Two swinging links of a floor sweeper, one for its brushes and one for its roller, turn on a common cross shaft that stands still.

- Datum: the middle of the machine. The shaft spans two welded side plates with 450.5 mm between them; that distance varies with the welding. Packing of 0.5 to 3 mm, 1.5 nominal, goes in at each end.
- An M8 screw comes through each plate on the shaft's axis.
- The links run on lined plain bushes of 16 mm bore, centred 86.5 and 134.5 mm to either side.
- Worst load: one actuator at its peak pulls against a jammed link. That puts 530 N level and 250 N upright on one bush at 86.5 mm, and 220 N level and 250 N upright on its opposite.
- The links swing slowly, through less than 45 degrees.
- Dusty halls, no regular greasing.
- 1,500 a year.

Bending decides the diameter. With the ends taken as simply supported, the nearer end carries 435 N level and 250 N upright, together 502 N. The moment under the more heavily loaded bush is 502 N × 137 mm = 68.8 N m. On a 15.875 mm bar that gives 68,800 / 393 = 175 MPa, comfortable for C45 steel.

That size is stock bright bar, and it runs in the 16 mm bushes with about 0.1 mm of play. Its drawn surface is the running surface, so the lathe only faces, chamfers, drills and taps the ends. The bar is then blackened, which adds almost no thickness.

Length is 447.5 mm, the nominal gap less 1.5 mm of packing at each end. The packing takes up what the welding does to the plates, so every shaft can be cut alike. Each end has an M8 thread 18 mm deep in a 22 mm hole, and a 0.8 mm chamfer to enter the bushes without scraping their lining.

The model, in CadQuery:

```python
"""Pivot shaft."""

import math
import cadquery as cq


def lean(length, degrees):
    return length * math.tan(math.radians(degrees))


def turned(profile):
    """A profile of (radius, z), turned about z."""
    return cq.Workplane("XZ").polyline(profile).close().revolve(360, (0, 0, 0), (0, 1, 0))


SIDE_X = 230  # outer faces of the frame
PLATE = 4.76
INNER_X = SIDE_X - PLATE
SHIM = (16, 8.5, 1.5)  # size, slot and thickness: what stands between the welded side plates is shimmed to suit them
PIVOT_SHAFT_D, PIVOT_SHAFT_L = 15.875, 2 * (INNER_X - SHIM[2])
SHAFT_HOLE, SHAFT_THREAD = 22, 18


def tapped_bar(diameter, length):
    """A bar with a thread M8 in each end."""
    r, end = diameter / 2, length / 2
    half = [
        (0, end - SHAFT_HOLE - lean(3.4, 31)),
        (3.4, end - SHAFT_HOLE),
        (3.4, end - SHAFT_THREAD),
        (4, end - SHAFT_THREAD),
        (4, end),
        (r - 0.8, end),
        (r, end - 0.8),
    ]
    return turned([*((x, -z) for x, z in half), *half[::-1]])


result = tapped_bar(PIVOT_SHAFT_D, PIVOT_SHAFT_L)
```
